The release coil of a 24 V brake needs a former. It will hold 1,840 turns of copper wire, 0.31 mm over the enamel, and then lie in a ring groove of a steel magnet.

The groove runs from radius 20 to radius 31 mm and is 23 mm deep from the open pole face, which is the datum. Epoxy is poured in afterwards, up to 0.3 mm below that face, and must cover the former and flow round it. The coil's joints lie in a pocket in the groove's outer wall, 5 mm wide and centred at radius 31.5 mm. The start of the wire has to get there from the innermost layer without crossing the others bare against them.

The coil may reach 100 °C, and winding tension must not spread the former's ends. We need 20,000 a year.

Glass-filled nylon insulates, stands 100 °C and stays stiff under winding tension. At this number it is injection-moulded on a core, with two slides that form the winding's room.

The wire wants 1,840 × 0.31² = 177 mm² if the turns lie square. A wall of about 1 mm and flanges of 1 mm leave a room 9.2 mm deep and 20 mm long, 184 mm². That is nearly full, so the walls can't be much thicker.

The bore is 20.1 mm in radius, with half a degree of draft, to slip over the groove's inner wall. The flanges end at 30.4 mm and leave 0.6 mm for the epoxy to run down. The length is 22 mm in a 23 mm groove, so 0.7 mm of epoxy covers the top flange.

A slot in that flange, 1.2 mm wide at the core and wider outwards, leads the start of the wire out past the layers to the pocket. It goes right through the flange and is open to the ends of the layers, so the slot alone doesn't keep the wire off them: the start must wear an insulating sleeve, at most 0.8 mm outside, from the core to the pocket. The flanges thin by 0.15 mm towards their rims as draft.

The part in build123d (millimetres):

```python
"""Bobbin. z = 0 is the outer face of the slotted top flange, 1 mm below the magnet's pole face.

z runs down into the groove, so "top" in the code belongs to the flange on the groove's floor.
"""

from math import radians, tan
from build123d import *

GROOVE_IN = 20
GROOVE_OUT = 31
GROOVE_DEPTH = 23
BOBBIN_L, BOBBIN_T, BOBBIN_IN, BOBBIN_OUT = GROOVE_DEPTH - 1, 1, GROOVE_IN + 0.1, GROOVE_OUT - 0.6
WINDING_IN = BOBBIN_IN + 1.1
CUT = Mode.SUBTRACT


def lean(height, angle):
    return height * tan(radians(angle))


def turned(*points):
    """A solid of revolution from its (r, z) corners."""
    with BuildPart() as solid:
        with BuildSketch(Plane.XZ):
            Polygon(*points, align=None)
        revolve(axis=Axis.Z)
    return solid.part


top = BOBBIN_L - BOBBIN_T
with BuildPart() as bobbin:
    add(turned((BOBBIN_IN + lean(BOBBIN_L, 0.5), 0), (BOBBIN_OUT, 0), (BOBBIN_OUT, BOBBIN_T - 0.15), (WINDING_IN, BOBBIN_T),
               (WINDING_IN, top), (BOBBIN_OUT, top + 0.15), (BOBBIN_OUT, BOBBIN_L), (BOBBIN_IN, BOBBIN_L)))
    with BuildSketch():  # slot that leads the start of the wire out past the layers
        Polygon((-WINDING_IN, -0.6), (-WINDING_IN, 0.6), (-GROOVE_OUT, 1), (-GROOVE_OUT, -1), align=None)
    extrude(amount=BOBBIN_T, mode=CUT)

result = bobbin.part
```
